Design the hub and rim of a robot vacuum's drive wheel. Measure in mm from the wheel's mid-plane, positive toward the gear case.

- Shaft: steel hexagon, 5 across flats, from -8 to 6.5, where a Ø9 collar stops the hub. The wheel is pressed on for good.
- Tyre: soft TPE, moulded over the finished wheel; Ø70 outside and 18 wide, with lugs 1.7 high and at least 2 mm of rubber under them.
- Dust ring: it stands on the gear case, Ø19.2 inside and Ø22 outside, and reaches into the wheel as far as 6.0. Nothing may touch it.
- Room: the gear case's face is at 10.5, a fixed wall at -11.3.
- Load: 94 N radially in a shock, 0.6 N m peak torque, 82 rpm.
- Hair and grit are common.
- 120,000 wheels a year.

Tyre and dust ring decide the shape; ABS is stiff enough and moulds cheaply.

- The rim's radius is 31, which leaves 2.3 mm of rubber under the lugs. It is crowned by 0.1, so it draws from the mould both ways, and the tyre hides the parting line.
- A 2 mm web closes the side away from the gear case. The other side is open and lets the dust ring in.
- Six ribs, 1.5 thick, tie hub to rim. They end at 3, which is 3 mm short of the ring.
- The hub ends at 6.5 on the shaft's collar.
- The hexagon is 4.92 across flats for a press fit. Only the middle 2.8 mm is straight; from there it opens toward both ends, so the core pins come out cleanly.

The model, in OpenSCAD:

```openscad
// Wheel.

$fn = 180;

WALL = 2;
DRAFT = 0.6;
PRESS = 0.08;
LAND = 2.8;  // the straight part of a moulded seat
TRACK = 235;
WHEEL_W = 18;
RIM_HUB_R = 31;
ARM_X = 128;
AXLE_HEX = 5;

WHEEL_MID = TRACK / 2 - ARM_X;
AXLE_Z = -4;  // the shoulder that the hub ends at

half = WHEEL_W / 2;
floor_z = WALL - half;
hub_top = AXLE_Z - WHEEL_MID;
spoke_top = 3;
eps = 0.01;

// The arc between the rim's leaning inner wall and the floor.
function rim_fillet(r, steps = 24) =
    let (lean = atan(0.3 / (half - floor_z)),
         x = RIM_HUB_R - 2.2 - r * tan(45 - lean / 2))
    [for (i = [0:steps])
        let (a = -lean - (90 - lean) * i / steps)
        [x + r * cos(a), floor_z + r + r * sin(a)]];

module body() {
    rotate_extrude()
        polygon(concat(
            [[0, -half], [RIM_HUB_R - 0.1, -half], [RIM_HUB_R, 0],
             [RIM_HUB_R - 0.1, half], [RIM_HUB_R - 1.9, half]],
            rim_fillet(1),
            [[5.2, floor_z], [5, hub_top], [0, hub_top]]
        ));
}

// An upright rib from the hub to the rim; it narrows toward the top by the draft.
module spoke() {
    foot = 0.75;
    top = foot - (spoke_top - floor_z) * tan(DRAFT);
    translate([4, 0, 0])
        rotate([90, 0, 90])
            linear_extrude(RIM_HUB_R - 1.5 - 4)
                polygon([[-foot, floor_z - eps], [foot, floor_z - eps], [foot, floor_z],
                         [top, spoke_top], [-top, spoke_top], [-foot, floor_z]]);
}

// A long hexagonal seat that is cored from both ends: a straight land at the waist, and draft toward each mouth.
module waisted(across_flats, start, waist, end) {
    low = waist - LAND / 2;
    high = waist + LAND / 2;
    r = across_flats / sqrt(3);
    r_start = r + (low - start) * tan(DRAFT) / cos(30);
    r_end = r + (end - high) * tan(DRAFT) / cos(30);
    rotate_extrude($fn = 6)
        polygon([[0, start - eps], [r_start, start - eps], [r_start, start],
                 [r, low], [r, high],
                 [r_end, end], [0, end]]);
}

difference() {
    union() {
        body();
        for (k = [0:5])
            rotate([0, 0, 60 * k])
                spoke();
    }
    waisted(AXLE_HEX - PRESS, -half, 0, half);
}
```
